Hand crank for a music box; it also drives the gear. 500,000 a year, gold look, 2 N at the handle. x runs along the shaft toward the handle, and x=0 is the gear's centre.

Gear: 30 straight plastic teeth, module 0.3, 20°, 4.5 mm pitch radius, its axis 6 mm below yours, teeth 0.51 mm thick. Turning clockwise, seen from the handle, must push you toward −x.

Bearings: 2.9 mm slots, 3.6 mm long, at x=±11.1, open on top until straps are staked across them to hold you down. Thrust stop: x=−17.6. A collar, 2.72 mm bore, spans x=−16.83 to −13.03; lock it in its 1.2 mm slit, 2.2 mm long from the −x end and set 40° from the arm's plane.

A box wall fills x=15.5 to 21. The handle, 6 mm across, starts at x=35.4: 3 mm bore for 3 mm, then a 4.6 mm hollow. It must spin freely. The table is 17.8 mm below the shaft.

One piece of 2.8 mm wire can be shaft, worm, arm and handle pin. Soft cold-heading steel lets it be rolled, bent and staked; it is plated gold after bending, before assembly.

The worm has a single right-hand start, which gives 30:1. It is rolled while the wire is straight: metal from the groove, 2.3 mm at the root, rises to crests of 3.6 mm. That is more than the slots' width, but they open on top, so the crank is laid in. The thread is only 0.33 mm thick, to suit the thick plastic teeth.

The arm stands at x=25.6. With a 3.2 mm bend radius the shaft stays straight to x=22.4, past the wall. A 10.2 mm throw keeps the handle 4.6 mm off the table.

The rest is formed in assembly. A pinch 3.8 mm wide and an end spread to 3.6 mm hold the 3 mm bore with 0.2 mm of play on each side. Two barbs raised in the slit lock the collar.

CAD program (CadQuery, mm):

```python
"""Crank. Bent wire with a rolled worm. The pinch and head that hold the knob, and the collar's barbs, are formed in assembly."""

from math import pi, radians, tan
import cadquery as cq

DRUM_Z = 11.8
DRAFT = 1
POST_X = 11.1
POST_W = 4.2
WIRE_D = 2.8
BEND_R, THROW = 3.2, 10.2
TIP_X, ARM_X, TIP_CHAMFER = -17.5, 25.6, 0.3
PINCH_L, PINCH_W, PINCH_T = 1.4, 3.8, 1.8
HEAD_D, HEAD_H = 3.6, 0.6  # spread wire end
COLLAR_D = 4.6
COLLAR_L = 3.8
COLLAR_ANGLE = 40
COLLAR_SLIT_L = 2.2
BARB_W, BARB_H, BARB_L = 1, 0.6, 0.7  # staked up from the wire, in the collar's slit
KNOB_X = 35.4
KNOB_FLOOR = 3
KNOB_GAP = 0.2
MODULE, PRESSURE_ANGLE, WORM_D, WORM_TURNS = 0.3, 20, 3.6, 9
ADDENDUM, DEDENDUM, LEAD = MODULE, 0.35, pi * MODULE
THREAD_T = 0.33
WORM_ROOT = WORM_D - 2 * (ADDENDUM + DEDENDUM)
WHEEL_TEETH = 30
CRANK_Z = DRUM_Z + MODULE * WHEEL_TEETH / 2 + WORM_D / 2 - ADDENDUM
SLOPE = tan(radians(DRAFT))
COLLAR_X = -POST_X - POST_W / 2 + (CRANK_Z - COLLAR_D / 2) * SLOPE - 0.1
HEAD_X = KNOB_X + KNOB_FLOOR + KNOB_GAP

r, root, top, end = WIRE_D / 2, WORM_ROOT / 2, WORM_D / 2 + 0.05, WORM_TURNS / 2 * LEAD
flat, flank = [(LEAD - THREAD_T) / 2 + (x - root - DEDENDUM) * tan(radians(PRESSURE_ANGLE)) for x in (root, top)]
groove = cq.Face.makeFromWires(
    cq.Wire.makePolygon(
        [cq.Vector(root, 0, -flat), cq.Vector(top, 0, -flank), cq.Vector(top, 0, flank), cq.Vector(root, 0, flat)],
        close=True,
    )
)
groove = groove.fillet2D(0.08, [v for v in groove.Vertices() if v.X < r]).outerWire()
turn = cq.Solid.sweep(groove, [], cq.Wire.makeHelix(LEAD, LEAD, r), True, True)
# the groove climbs out of the wire in three quarters of a turn
run_out = cq.Solid.makeLoft(
    [
        groove.moved(
            cq.Location((0, 0, 0), (0, 0, 1), 30 * k)
            * cq.Location(((r + 0.1 - root) * k / 9, 0, LEAD * k / 12))
        )
        for k in range(10)
    ]
)

path = (
    cq.Workplane("XZ")
    .moveTo(TIP_X, 0)
    .lineTo(ARM_X - BEND_R, 0)
    .tangentArcPoint((BEND_R, -BEND_R))
    .lineTo(ARM_X, -THROW + BEND_R)
    .tangentArcPoint((BEND_R, -BEND_R))
    .lineTo(HEAD_X + HEAD_H, -THROW)
)
crank = (
    cq.Workplane("YZ", origin=(TIP_X, 0, 0))
    .circle(r)
    .sweep(path)
    .faces("<X")
    .edges()
    .chamfer(TIP_CHAMFER)
)

worm = (
    cq.Workplane("XY")
    .polyline([(-end - LEAD, r - 0.1), (end + LEAD, r - 0.1), (end, WORM_D / 2), (-end, WORM_D / 2)])
    .close()
    .revolve(360, (0, 0, 0), (1, 0, 0))
)
crank = crank.union(worm)
along_x = cq.Location((0, 0, 0), (0, 1, 0), 90) * cq.Location((0, 0, 0), (0, 0, 1), 180)
for k in range(WORM_TURNS):
    crank = crank.cut(turn.moved(cq.Location((k * LEAD - end, 0, 0)) * along_x), clean=False)
for side in 0, 180:
    crank = crank.cut(
        run_out.moved(cq.Location((0, 0, 0), (0, 0, 1), side) * cq.Location((end, 0, 0)) * along_x),
        clean=False,
    )

head = cq.Workplane("YZ", origin=(HEAD_X, 0, -THROW)).circle(HEAD_D / 2).extrude(HEAD_H)
crank = crank.union(head, clean=False)

pinch = cq.Workplane("YZ", origin=(KNOB_X - KNOB_GAP, 0, -THROW))
crank = crank.cut(pinch.circle(r).extrude(-PINCH_L), clean=False)
crank = crank.union(pinch.slot2D(PINCH_W, PINCH_T, 90).extrude(-PINCH_L), clean=False)

for side in 0, 180:
    slit = cq.Plane(
        cq.Location((COLLAR_X - COLLAR_L + COLLAR_SLIT_L, 0, 0), (1, 0, 0), COLLAR_ANGLE + 90 + side)
    )
    barb = (
        cq.Workplane(slit)
        .workplane(offset=-BARB_W / 2)
        .polyline([(0, 0), (0, r + BARB_H), (-BARB_L, r + BARB_H), (-BARB_L, 0)])
        .close()
        .extrude(BARB_W)
    )
    # the chisel's furrow
    furrow = (
        cq.Workplane(slit)
        .workplane(offset=-BARB_W / 2)
        .polyline([(-BARB_L, r - BARB_H), (-BARB_L, r), (-COLLAR_SLIT_L, r)])
        .close()
        .extrude(BARB_W)
    )
    crank = crank.union(barb, clean=False).cut(furrow, clean=False)

result = crank
```
